We need the hub through which a digging arm turns on its boom, 40 a year. All positions are from the arm's centre plane.

A fixed pin, 69.8 mm in diameter, runs through it and feeds grease near mid-span. Two bronze bushes, 70 bore, 80 outside and 70 long, are pressed in, one at each end, with a 70 × 80 × 5 dust seal outside each. The fork's seats face each other at ±120 mm. A 1.5 mm shim goes in each gap, with about 1 mm of side play in all.

The arm's side plates, with outer faces at ±92 mm, are welded round the hub. The pin load reaches 240 kN while the arm swings through 112°. Welding will pull the hub slightly out of true, and the bushes must still line up.

Alignment decides the method. The boss is turned from heavy S355 tube, welded into the arm, and only then counterbored from both ends in line.

Its length is 236 mm: 240 between the seats, less two shims and 1 mm of play. Each counterbore is 80 mm in diameter and 76 mm deep, for a 70 mm bush and 6 mm of room for the seal. Between them 84 mm of the tube's own 73 mm bore remains. It forms the 3.5 mm shoulders on which the bushes stop, and a grease chamber round the pin.

Outside diameter is 114.3 mm, which leaves a 17 mm wall over the bushes. They carry 240,000 / (2 × 70 × 70) = 24 MPa, reasonable for slow, greased bronze. A 1 mm chamfer at each mouth helps the bushes and seals in.

The model, in build123d:

```python
"""Elbow boss, along z from one end: the arm's centre plane is at z = 118."""

from build123d import *

ARM_BOSS_D = 114.3
LEAD_IN = 1
BOSS_L = 236
BUSH_WALL = 5
TUBE_BORES = {80: 73.025, 70: 63.5, 60: 53.975, 50: 44.45}                     # of the stock, for each finished bore
SEAL_ROOM = 6


def profile(corners):
    """A face through corners (x, y), rounded where a radius is given as well."""
    clockwise = sum(a[0] * b[1] - a[1] * b[0] for a, b in zip(corners, corners[1:] + corners[:1])) < 0
    with BuildSketch() as sketch:
        Polygon(*[c[:2] for c in (corners[::-1] if clockwise else corners)], align=None)
        for x, y, r in [c for c in corners if len(c) == 3]:
            fillet(sketch.vertices().sort_by_distance((x, y, 0))[0], r)
    return sketch.sketch


def half_section(corners):
    """(radius, z) corners, to be revolved about z."""
    return Plane.XZ * profile(corners)


def sleeve(outside, length, bore):
    """Chamfered at each mouth."""
    end = [(outside / 2, LEAD_IN), (outside / 2 - LEAD_IN, 0), (bore / 2 + LEAD_IN, 0), (bore / 2, LEAD_IN)]
    with BuildPart() as part:
        revolve(half_section(end + [(x, length - z) for x, z in end[::-1]]), Axis.Z)
    return part.part


def turned(corners):
    with BuildPart() as part:
        revolve(half_section(corners), Axis.Z)
    return part.part


def ring(outside, bore, z0, z1):
    return turned([(bore / 2, z0), (outside / 2, z0), (outside / 2, z1), (bore / 2, z1)])


pin = 70
outside = ARM_BOSS_D
length = BOSS_L
depths = None

size, (low, high) = pin + 2 * BUSH_WALL, depths or [pin + SEAL_ROOM] * 2
with BuildPart() as part:
    add(sleeve(outside, length, size))
    add(ring(size + 1, TUBE_BORES[size], low, length - high))

result = part.part
```
